A reading lamp tilts on a joint of two brass halves, and something between them must give a steady drag.
- The flat faces are 20 across and 0.5 apart, pressed together with about 300 N.
- The drag here must hold the shade's 0.3 N m and still let a hand move it smoothly.
- A post, 6.92 across, passes through the centre. Seen from its tip, with angles anticlockwise from the fixed tube, a lug of the same width leaves it at 255 degrees and reaches 7.6 from the centre, with 1.6 corner radii.
- Wires cross between the halves through a curved opening in the fixed half, 4.2 wide. Its centre line has a radius of 6.4 and runs from 10 to 110 degrees. This opening must stay clear at every tilt.
- Dry room, no grease. 2,000 a year.

Brass rubbing on brass would gall, so I use phenolic laminate, which runs dry. With a friction factor of about 0.3 at a mean radius of 7, the drag is 300 × 0.3 × 7 = 630 N mm, twice what the shade needs. The factor has to be confirmed by test.

The washer is a 0.5 sheet, 20 across, laser-cut in one pass. Its centre hole follows the post and the lug with 0.25 of play across the width. The lug therefore stops it turning, and all the slip takes place on the moving half's face.

That also keeps the wire window, cut to the same 4.2 wide curve as the opening, in line with the fixed half at every tilt. The washer's own openings leave about 180 mm². Once the hollows in the two brass faces are taken off too, the largest being the recess in which the lug swings in the moving half, a little over 100 mm² carries the force, so the laminate sees 2 to 3 MPa.

CAD program (CadQuery, mm):

```python
"""Friction washer. The lug keeps its window over the fixed half's hollow."""

import math

import cadquery as cq

BALL_D = 20
SHIM_T = 0.5
WAY_R = 6.4
WAY_W = 4.2
WAY_ARC = (10, 110)
POST_D = 6.92
LUG_R = 7.6
LUG_CORNER = 1.6
LUG_ANGLE = 255
CUT_PLAY = 0.25


def polar(radius, angle):
    return radius * math.cos(angle), radius * math.sin(angle)


def arc_slot(radius, width, arc):
    start, end = (math.radians(a) for a in arc)
    middle = (start + end) / 2
    inner, outer = radius - width / 2, radius + width / 2
    sx, sy = polar(radius, start)
    ex, ey = polar(radius, end)
    dsx, dsy = polar(width / 2, start - math.pi / 2)
    dex, dey = polar(width / 2, end + math.pi / 2)
    return (
        cq.Workplane("XY")
        .moveTo(*polar(outer, start))
        .threePointArc(polar(outer, middle), polar(outer, end))
        .threePointArc((ex + dex, ey + dey), polar(inner, end))
        .threePointArc(polar(inner, middle), polar(inner, start))
        .threePointArc((sx + dsx, sy + dsy), polar(outer, start))
        .close()
    )


def lug(play=0):
    radius = LUG_R + play / 2
    half = (POST_D + play) / 2
    # centre of the rounded corner, tangent to the flank and the tip arc
    cy = half - LUG_CORNER
    cx = math.sqrt((radius - LUG_CORNER) ** 2 - cy**2)
    a = math.atan2(cy, cx)
    dx, dy = polar(LUG_CORNER, (a + math.pi / 2) / 2)
    return (
        cq.Workplane("XY")
        .transformed(rotate=(0, 0, LUG_ANGLE))
        .moveTo(0, -half)
        .lineTo(cx, -half)
        .threePointArc((cx + dx, -cy - dy), polar(radius, -a))
        .threePointArc(polar(radius, -a / 2), (radius, 0))
        .threePointArc(polar(radius, a / 2), polar(radius, a))
        .threePointArc((cx + dx, cy + dy), (cx, half))
        .lineTo(0, half)
        .threePointArc((-half, 0), (0, -half))
        .close()
    )


washer = (
    cq.Workplane("XY")
    .circle(BALL_D / 2)
    .extrude(SHIM_T)
    .cut(lug(CUT_PLAY).extrude(SHIM_T, clean=False), clean=False)
    .cut(arc_slot(WAY_R, WAY_W, WAY_ARC).extrude(SHIM_T), clean=False)
)

result = washer
```
